- Carries one motor of a quadcopter. 8,000 a year; one part must serve all four corners, which mirror each other.
- Datum: craft centre, x along the arm.
- Clamped between two decks that reach x 38.5 below and 36.4 above, by M3 screws at (31.5, 0) and (21.5, 1.8).
- Neighbouring arms lie beyond planes through the centre, at 49.7° and -40.3° to x.
- An air opening 24 mm across at the centre stays free.
- Motor axis at x 110; rotor 27.6 mm in diameter. M3 threads on 16 and 19 mm circles, one on each diagonal at 45°. A screw head under its shaft must be reachable.
- Three 1.8 mm wires lie along the top.
- Load: 11 N up at the motor, and crashes, often tip first.
- The router refuses carbon and glass-epoxy laminate.

A crash loads this piece far more than flight does, so I want a strong, light sheet that the router accepts: 7075-T6, 5 mm thick. The beam is 10 mm wide. At the first window 7.2 mm remains, and 11 N x 56 mm / 30 mm³ gives 20.5 MPa. Yield at 503 MPa then comes at about 270 N at the motor. A crash often strikes the tip instead. For a blow up or down on both prongs' ends, at x 132, the second window is the weakest place: 5 mm remains, and 503 MPa x 20.8 mm³ / 55 mm gives only about 190 N.

The windows under the wires widen outward, from 2.7 to 5.4 mm, as the bending moment falls. The last one runs into a 10 mm hole that gives access to the shaft screw.

Two corners take it turned over, which swaps the 16 and 19 mm diagonals, so the four motor holes are radial slots that take either. The root ends 0.05 mm short of each neighbour's plane, so the four arms close to a ring and prop each other. Two prongs run out to x 132, 8 mm past the rotor, to shield it.

CAD program (build123d, mm):

```python
"""Arm. Along +x from the craft's centre. Turned over, it serves the other two corners."""

import math
from build123d import *

ARM_T = 5
CORNER_R = 1.1  # just over the router cutter's radius
MOTOR_R, ARM_ANGLE = 110, 40.3
STACK = 30.5  # standard M3 flight-stack square
BOLT_R = 31.5  # outer arm bolt
M3_HOLE = 3.2
M3_CLOSE = 3.1
WELL, WELL_CORNER = 12, 9  # an eight-sided well through both decks and the arms' roots lets air up to the ESC
ARM_GAP, ARM_HORN = 0.05, 15.5  # the four roots close to a ring: each clocks its neighbours, and props them in a crash
ARM_ROOT = [(13, 19), (8, ARM_HORN), (ARM_GAP, ARM_HORN), (ARM_GAP, WELL), (WELL_CORNER, WELL), (WELL, WELL_CORNER), (WELL, ARM_GAP), (ARM_HORN, ARM_GAP)]
ARM_WIDTH, ARM_HEEL = 10, (23, -8)
ARM_EDGE = [(39, ARM_WIDTH / 2), (91, ARM_WIDTH / 2), (101.5, 11), (106, 11), (109, 9.7), (113, 9.7), (119.5, 11.8),
            (132, 7.8), (132, 4.4), (122.5, 1.9), (119.5, 1.9)]
ARM_CORNER_R, WINDOW_CORNER_R, SHAFT_RELIEF = 1.6, 1.3, 10
HEEL_HOLE, HEEL_HOLE_AT = 5, (16, 7.5)  # lightens the root
ARM_WINDOWS = [(53, 73, 2.7, 4.6), (75.5, 90.5, 5, 5.4), (93, MOTOR_R, 5.4, 5)]
FOOT_HOLES = (16, 19)  # standard M3 motor cross


def turned(x, y, degrees):
    a = math.radians(degrees)
    return x * math.cos(a) - y * math.sin(a), x * math.sin(a) + y * math.cos(a)


def outline(points, radius=CORNER_R):
    """A polygon with rounded corners."""
    if sum(a[0] * b[1] - a[1] * b[0] for a, b in zip(points, points[1:] + points[:1])) < 0:
        points = points[::-1]
    with BuildSketch() as s:
        Polygon(*points, align=None)
        if radius:
            fillet(s.vertices(), radius)
    return s.sketch


root = [turned(x, y, -ARM_ANGLE) for x, y in ARM_ROOT]
near, far = (d / 2 for d in FOOT_HOLES)
with BuildPart() as p:
    with BuildSketch():
        add(outline([*root, ARM_HEEL, *((r, -w) for r, w in ARM_EDGE), *reversed(ARM_EDGE)], ARM_CORNER_R))
        with Locations(turned(STACK / 2, STACK / 2, -ARM_ANGLE), (BOLT_R, 0)):
            Circle(M3_CLOSE / 2, mode=Mode.SUBTRACT)
        with Locations(turned(*HEEL_HOLE_AT, -ARM_ANGLE)):
            Circle(HEEL_HOLE / 2, mode=Mode.SUBTRACT)
        for start, end, *widths in ARM_WINDOWS:
            side = [(r, w / 2) for r, w in zip((start, end), widths)]
            add(outline(side + [(r, -w) for r, w in reversed(side)], WINDOW_CORNER_R), mode=Mode.SUBTRACT)
        with Locations((MOTOR_R, 0)):
            Circle(SHAFT_RELIEF / 2, mode=Mode.SUBTRACT)
            with PolarLocations((near + far) / 2, 4, 45):
                SlotCenterToCenter(far - near, M3_HOLE, mode=Mode.SUBTRACT)
    extrude(amount=ARM_T)

result = p.part
```
